The deck closes the floor frame of a column robot and carries its pedestal. Positions are from the frame's centre.

- It lies on a frame 900 mm square, whose beams have their inner faces at ±350. Two cross beams, 100 wide, run along y at x = ±150.
- The pedestal's base plate, 20 thick, covers x = -380 to 430 and y = ±300. M16 × 40 screws with 3 mm washers hold it at x = -305, 25 and 355, y = ±270.
- Tilting moment 2.6 kN m.
- The complete robot, 900 kg, must be liftable from this part with the pedestal in place, and its feet must allow shimming.
- 60 a year.

The pedestal screws reach 40 - 20 - 3 = 17 mm into the deck. A 20 mm S235 plate takes that length in its own thread, without nuts that nobody could reach under the frame. The screws also end inside the plate, which matters at x = 355, where the holes lie partly over a beam.

The plate is 860 mm square, so a 20 mm ledge of beam is left all round for the fillet weld. It is laser-cut, and the threads are tapped before welding: at x = 355 the beam would stop the tap, and its lead of 4 to 6 mm would leave only 14 to 16 mm of full thread for screws that reach 17 mm.

For lifting I add six more M16 threads at x = 0 and ±300, y = ±335. That is the strip between the base plate's edge and the beams, and clear of the cross beams. In the middle of the strip, at y = ±325, eye bolts couldn't be screwed in with the robot complete: the ring of an M16 eye bolt, 63 mm across, sweeps 29.7 mm from its axis at the height of the base plate's top, and the plate's edge would be only 25 mm away. So the threads sit 10 mm further out, which leaves 5 mm between ring and base plate and 7 mm between thread and beam. Since the holes are open below, jack screws can go through them to the floor while the feet are shimmed.

The part in OpenSCAD (millimetres):

```openscad
// Floor deck.

$fn = 96;

FLOOR_DECK = 860;
FLOOR_DECK_T = 20;
BASE_PLATE_X = 25;
BASE_BOLTS = [for (x = [-330, 0, 330], y = [-270, 270]) [BASE_PLATE_X + x, y]];
DECK_EYES = [for (x = [-300, 0, 300], y = [-335, 335]) [x, y]];  // M16 for the eye bolts that lift the whole robot, and for jack screws while its feet are shimmed

module rounded_square(size, r) {
    offset(r = r)
        square(size - 2 * r, center = true);
}

module holes(diameter, points) {
    for (p = points)
        translate(p)
            circle(d = diameter);
}

linear_extrude(height = FLOOR_DECK_T)
    difference() {
        rounded_square(FLOOR_DECK, 10);
        holes(16, concat(BASE_BOLTS, DECK_EYES));
    }
```
